Once 26 ribbon contacts have been pressed into a cable plug's insulator, something must back them against the push of plugging in and keep their tails apart for hand soldering to 1.0 mm cores. Taking the insulator's rear face as datum, its pocket is 21.6 x 5.9 mm there, narrows inward by 0.6° a side and is 5.6 mm deep, open above and below over 18.5 mm for the last 2.9 mm; each of two rows has 13 contacts at 1.27 mm pitch, with 1.5 mm wide stops ending 2.9 mm inside and tails 1.0 x 0.3 mm, which alternately run 0.8 mm from the middle plane to 3.3 mm behind the datum, or step out within the pocket between 5.4 and 3.5 mm and end at the datum, 2.1 mm from that plane. Hood bosses stand about 0.1 mm behind the datum, from 10.1 to 12.5 mm each side; the plug works in a dry bay, and 4,000 holders a year are required.

Soldering happens right on this piece, so it is moulded in glass-filled PBT, which bears the heat of a quick joint. It melts at about 225 °C, far below the heat of the iron's tip, so the tip must touch only the tail and the core, and for no more than about 3 s.

The tails lie on two levels a side, and the holder follows them. The outer ones rest in open pockets that end at the datum. The inner ones pass through slots beneath, with at least 0.8 mm of plastic between, and come out on a shelf 3.3 mm long. The iron thus reaches both tiers.

Each pocket is 1.1 mm wide for a 1.0 mm tail. Its walls stand 1.1 mm above the tail's bed and are about 1.4 mm thick between tails, so they guide the core and keep solder from bridging.

The contacts' 1.5 mm stops are wider than the slots and rest on the holder's front face. Ahead of that face only two end cheeks remain, which leaves the stepped contacts free.

The holder is 0.04 mm larger than the insulator's pocket and presses in. The hood's bosses back its ends. All slots run along the mould's pull, so no slides are needed.

The part in CadQuery (millimetres):

```python
"""Tail holder. Pushed on over the contacts: it backs their stops, and beds each tail in a walled solder pocket.

Z runs forward, the way the plug goes in; the insulator's rear face, the brief's datum, is at z = -12.7. The middle plane between the rows is y = 0.
"""

import math

import cadquery as cq

PLAY, CLOSE, NIP = 0.15, 0.05, 0.04  # of what is laid into a moulding, guided by it or pressed into it
RIBBON_DEPTH = 12.7
FLAP_END = -9.8
POCKET = (21.6, 5.9)
ROW_GAP = 1.6
CONTACT_PITCH = 1.27
CONTACT_COUNT = 13
CONTACT_T = 0.3
TAIL_W = 1.0
TAIL_END = -16
HOLDER_W = 18.2
BARRIER_H = 1.1
CRANK = 1.3
CRANK_Z = -7.6
INNER, OUTER = (0, TAIL_END), (CRANK, -RIBBON_DEPTH)  # the two staggered tiers of solder tails: rise and end
CONTACTS = {tier: [(i - (CONTACT_COUNT - 1) / 2) * CONTACT_PITCH for i in range(first, CONTACT_COUNT, 2)]
            for first, tier in enumerate((INNER, OUTER))}


def drafted_block(width, height, z0, z1, draft):
    """A block of that size at z0, widening towards z1 (or narrowing, with a negative draft)."""
    flare = 2 * abs(z1 - z0) * math.tan(math.radians(draft))
    return (
        cq.Workplane("XY", origin=(0, 0, z0))
        .rect(width, height)
        .workplane(offset=z1 - z0)
        .rect(width + flare, height + flare)
        .loft(ruled=True, combine=True)
    )


def contact_ways(places, rise, width, height, z0, z1, draft):
    """A channel along each of those contacts, in both rows, widening from z0 to z1."""
    way = drafted_block(width, height, z0, z1, draft).val()
    y = ROW_GAP / 2 + rise + height / 2
    return (
        cq.Workplane("XY")
        .pushPoints([(x, side * y) for side in (1, -1) for x in places])
        .eachpoint(lambda loc: way.moved(loc))
    )


pocket_w, floor = TAIL_W + 2 * CLOSE, ROW_GAP / 2
holder = (  # pressed into the insulator
    cq.Workplane("XY", origin=(0, 0, -RIBBON_DEPTH))
    .placeSketch(cq.Sketch().rect(POCKET[0] + NIP, POCKET[1] + NIP).vertices().fillet(0.5))
    .extrude(RIBBON_DEPTH + CRANK_Z, taper=0.6)
)
# room for the cranks
holder = holder.cut(drafted_block(HOLDER_W + PLAY, 2 * POCKET[1], FLAP_END, CRANK_Z, 0.6))
for rise, end in ((CRANK, FLAP_END), (0, TAIL_END)):  # outer tier, and the shelf of the inner one
    holder = holder.union(drafted_block(HOLDER_W, 2 * (floor + rise + BARRIER_H), -RIBBON_DEPTH, end, -0.6))
holder = (
    holder
    .cut(contact_ways(CONTACTS[OUTER], CRANK, pocket_w, 2 * BARRIER_H, -RIBBON_DEPTH, FLAP_END, 0.6))
    .cut(contact_ways(CONTACTS[INNER], 0, pocket_w, CONTACT_T + CLOSE, -RIBBON_DEPTH, FLAP_END, 2))
    .cut(contact_ways(CONTACTS[INNER], 0, pocket_w, 2 * BARRIER_H, -RIBBON_DEPTH, TAIL_END, 0.6))
)

result = holder
```
